The robot is lashed down in a van, and I need the lashing point that is welded under each side rail. The rail is steel tube, 30 mm wide with a flat underside. A 25 mm webbing strap goes through the loop.

Worst case: the laden machine, 220 kg, is thrown sideways at 0.5 g and one loop holds it. That is a pull of 1.1 kN, outward and 15 degrees below level. A rubber track runs nearby. It starts 56 mm outboard of the rail's centre; level with the loop's middle, its top is 80 mm below the rail's underside, and it rises 30 degrees toward the rear. Expect rain and mud. Two per machine, 40 a year.

A bent rod needs no tooling beyond a bender, so I use 8 mm round bar in S355, which welds well. Two straight feet, 18 mm long, lie flat under the rail and give the weld its length.

The legs stand 58 mm apart on centres, leaving 50 mm clear. With bends of 14 mm radius the bow keeps 30 mm of straight bar, enough for the 25 mm strap to lie flat.

The legs drop 37 degrees. The pull then passes about 24 mm from the end of the feet: 1,120 N × 24 mm / 2 is 13 N m a leg, or about 265 MPa in 8 mm bar. That is within S355's yield but not by much, and mild steel would bend. The bow's lowest point is 48 mm under the rail. The rising track comes nearest at the rear corner, where almost 20 mm of height is left.

CAD program (FreeCAD, mm):

```python
"""Tie-down loop. Its feet lie along x under the rail; the bow drops outward.

The origin is midway between the feet's ends, on the bar's axis: 8 mm inboard of the rail's centre and 4 mm below its underside. x points outboard, z up.
"""

import math
import FreeCAD as App
import Part
from FreeCAD import Vector

LOOP_D = 8
LOOP_W = 58
LOOP_FOOT = 18
LOOP_LEG = 48
LOOP_DROP = 37
LOOP_R = 14
sin, cos, tan = (lambda a, f=f: f(math.radians(a)) for f in (math.sin, math.cos, math.tan))

slope = Vector(cos(LOOP_DROP), 0, -sin(LOOP_DROP))
knee = Vector(LOOP_FOOT + LOOP_R * tan(LOOP_DROP / 2), 0, 0)
bow = knee + slope * (LOOP_R * tan(LOOP_DROP / 2) + LOOP_LEG + LOOP_R)
half = Vector(0, LOOP_W / 2, 0)


def rounded_path(points, radius):
    """A wire through the points, with an arc at each inner corner."""
    edges = []
    start = points[0]
    for before, corner, after in zip(points, points[1:], points[2:]):
        u = (before - corner).normalize()
        v = (after - corner).normalize()
        angle = u.getAngle(v) / 2
        setback = radius / math.tan(angle)
        arc_start = corner + u * setback
        arc_mid = corner + (u + v).normalize() * (radius / math.sin(angle) - radius)
        arc_end = corner + v * setback
        edges.append(Part.LineSegment(start, arc_start).toShape())
        edges.append(Part.Arc(arc_start, arc_mid, arc_end).toShape())
        start = arc_end
    edges.append(Part.LineSegment(start, points[-1]).toShape())
    return Part.Wire(edges)


foot = half * -1
path = rounded_path([foot, knee - half, bow - half, bow + half, knee + half, half], LOOP_R)
profile = Part.Wire([Part.Circle(foot, Vector(1, 0, 0), LOOP_D / 2).toShape()])

result = path.makePipeShell([profile], True, False)
Part.show(result)
```
